- Takes the last axis's drive through a robot's wrist, inside another turning shaft, to a mitre gear.
- Datum: the gear's apex; everything lies behind it, at negative z.
- Gear: bore 20 mm, from −41.5 to −24.5, on a 0.5 mm shim, with a 6 × 4 × 16 key. It must be clamped from the front by a washer with an M5 screw.
- Bearings: 20 × 42 × 12 from −54 to −42; 20 × 27 × 4 from −231 to −227.
- Seal lip: 22 mm, from −64 to −60.
- Surrounding bore: 22.5 mm from −227 to −84, then 25 mm to −64.
- Drive tube: bore 19.05 mm, mouth at −238, wandering 3.6 mm lengthwise; key 6 × 6 × 25.
- Torque 20 N m peak, 3,000 rpm, gear oil at the front.
- 400 a year.

The bore around it sets the shape: a slim shaft, 246 mm long. I turn it on a centre from 42CrMo4. The seal's track is induction-hardened, then ground in line with the bearing seats.

Between the bearings it is 22 mm thick, which leaves 0.25 mm all round. The same diameter serves as the seal's track and as the rear bearing's shoulder.

A 25 mm collar, 4 mm wide, stops the front bearing. Bearing, shim and gear follow on one 20.01 mm seat. The shaft ends at −25, half a millimetre inside the gear's face, so the end washer clamps the gear and not the shaft.

The gear's keyway runs out through that end at its full 6 mm width. A closed one, as long as its key, would stop only 0.25 mm short of the end, and the 0.35 mm chamfer would break into it; the sliver left there could snap off into the gear oil. The end washer keeps the key in.

At the rear a 19.02 mm spigot enters the tube 33 mm deep. Its shoulder is 5 mm from the tube's mouth, more than the 3.6 mm of wander.

The weakest place is the spigot's keyway, 3.5 mm deep. Taken as a 15.5 mm shaft, it sees 16 × 20,000 / (π × 15.5³) = 27 MPa.

CAD program (FreeCAD, mm):

```python
"""A6 input shaft."""

import math
import FreeCAD as App
import Part
from FreeCAD import Vector

PITCH = {5: 0.8}
TAP_DRILL = {5: 4.2}
CONE = {140: 0.18}  # the height of a drill's point, in diameters


def tapped(z, size, depth):
    """A tapped hole on the axis, down from z, with its thread to depth."""
    drill = TAP_DRILL[size]
    drilled = depth + 2 * PITCH[size]
    tip = CONE[140] * drill
    thread = Part.makeCylinder(size / 2, depth, Vector(0, 0, z - depth))
    core = Part.makeCylinder(drill / 2, drilled, Vector(0, 0, z - drilled))
    point = Part.makeCone(0, drill / 2, tip, Vector(0, 0, z - drilled - tip))
    return thread.multiFuse([core, point]).removeSplitter()


def keyway(d, z, width, length, depth):
    """A keyway centred at z on the +x side of a shaft along z."""
    x, r, h = d / 2 - depth, width / 2, (length - width) / 2
    edges = [
        Part.LineSegment(Vector(x, -r, z - h), Vector(x, -r, z + h)).toShape(),
        Part.Arc(Vector(x, -r, z + h), Vector(x, 0, z + h + r), Vector(x, r, z + h)).toShape(),
        Part.LineSegment(Vector(x, r, z + h), Vector(x, r, z - h)).toShape(),
        Part.Arc(Vector(x, r, z - h), Vector(x, 0, z - h - r), Vector(x, -r, z - h)).toShape(),
    ]
    return Part.Face(Part.Wire(edges)).extrude(Vector(depth + 1, 0, 0))


def revolved(profile):
    """Revolves points (diameter, z) about z."""
    points = [Vector(d / 2, 0, z) for d, z in profile]
    face = Part.Face(Part.makePolygon(points + points[:1]))
    return face.revolve(Vector(0, 0, 0), Vector(0, 0, 1), 360)


def steps(z0, *lands, chamfer=0.5):
    """The points of a stepped shaft from z0 on. Each land is (diameter, z at its end); outer corners are chamfered, and slight steps tapered."""
    points = []
    for k, (d, z1) in enumerate(lands):
        c = min(chamfer, (z1 - z0) / 4)
        before, after = [d - lands[j][0] if 0 <= j < len(lands) else math.inf for j in (k - 1, k + 1)]
        points += [(d - 2 * c, z0), (d, z0 + c)] if before > 3 * c else [(d, z0 + 2 * c * (before > 0))]
        points += [(d, z1 - c), (d - 2 * c, z1)] if after > 3 * c else [(d, z1 - 2 * c * (after > 0))]
        z0 = z1
    return points


APEX_X = {"A5": -269, "A6": -179}
SEAT = 0.01  # on a journal under a bearing's ring
MITRE_TOE = 24.5
MITRE_BACK = 41.5
SHIM = 0.5
PULLEY_KEY = (6, 4, 16, 2.2)
COUPLING_KEY = (6, 6, 25, 3.5)

SOCKET_PLAY = 0.03  # off the spigot's diameter
SOCKETS = {"A6": (19.05, 60)}  # bore and depth
SPIGOT_D = {axis: bore - SOCKET_PLAY for axis, (bore, _) in SOCKETS.items()}
TOE_BEARING, TAIL_BEARING = (20, 42, 12), (20, 27, 4)
GEAR_END = MITRE_TOE + 0.5  # a shaft ends short of its gear's toe, so that a screw and an end washer clamp the gear onto its shim
END_SCREW = 5
GEAR_KEY_Z = (GEAR_END + MITRE_BACK) / 2
GEAR_SHOULDER = MITRE_BACK + SHIM
A6_SHAFT_THREAD = tapped(-GEAR_END, END_SCREW, 11)
TOE_SEAL = (22, 28, 4)
BEVEL_END = -410 - APEX_X["A5"]
TAIL_Z = BEVEL_END + APEX_X["A5"] - APEX_X["A6"]
A6_COLLAR_Z = -GEAR_SHOULDER - TOE_BEARING[2]

outside = steps(
    TAIL_Z - 40,
    (SPIGOT_D["A6"], TAIL_Z - 2),
    (TAIL_BEARING[0] + SEAT, TAIL_Z + TAIL_BEARING[2]),
    (TOE_SEAL[0], A6_COLLAR_Z - 4),
    (25, A6_COLLAR_Z),
    (TOE_BEARING[0] + SEAT, -GEAR_END),
    chamfer=0.35,
)
A6_SHAFT = revolved([*outside, (0, outside[-1][1]), (0, outside[0][1])])
A6_SHAFT_KEYWAYS = [
    keyway(TOE_BEARING[0] + SEAT, PULLEY_KEY[0] / 2 - GEAR_KEY_Z, PULLEY_KEY[0], PULLEY_KEY[2] + PULLEY_KEY[0], PULLEY_KEY[3]),  # longer than its key by its width, so that it runs out through the shaft's end
    keyway(SPIGOT_D["A6"], TAIL_Z - 20, COUPLING_KEY[0], COUPLING_KEY[2], COUPLING_KEY[3]),
]

result = A6_SHAFT.cut([*A6_SHAFT_KEYWAYS, A6_SHAFT_THREAD])
Part.show(result)
```
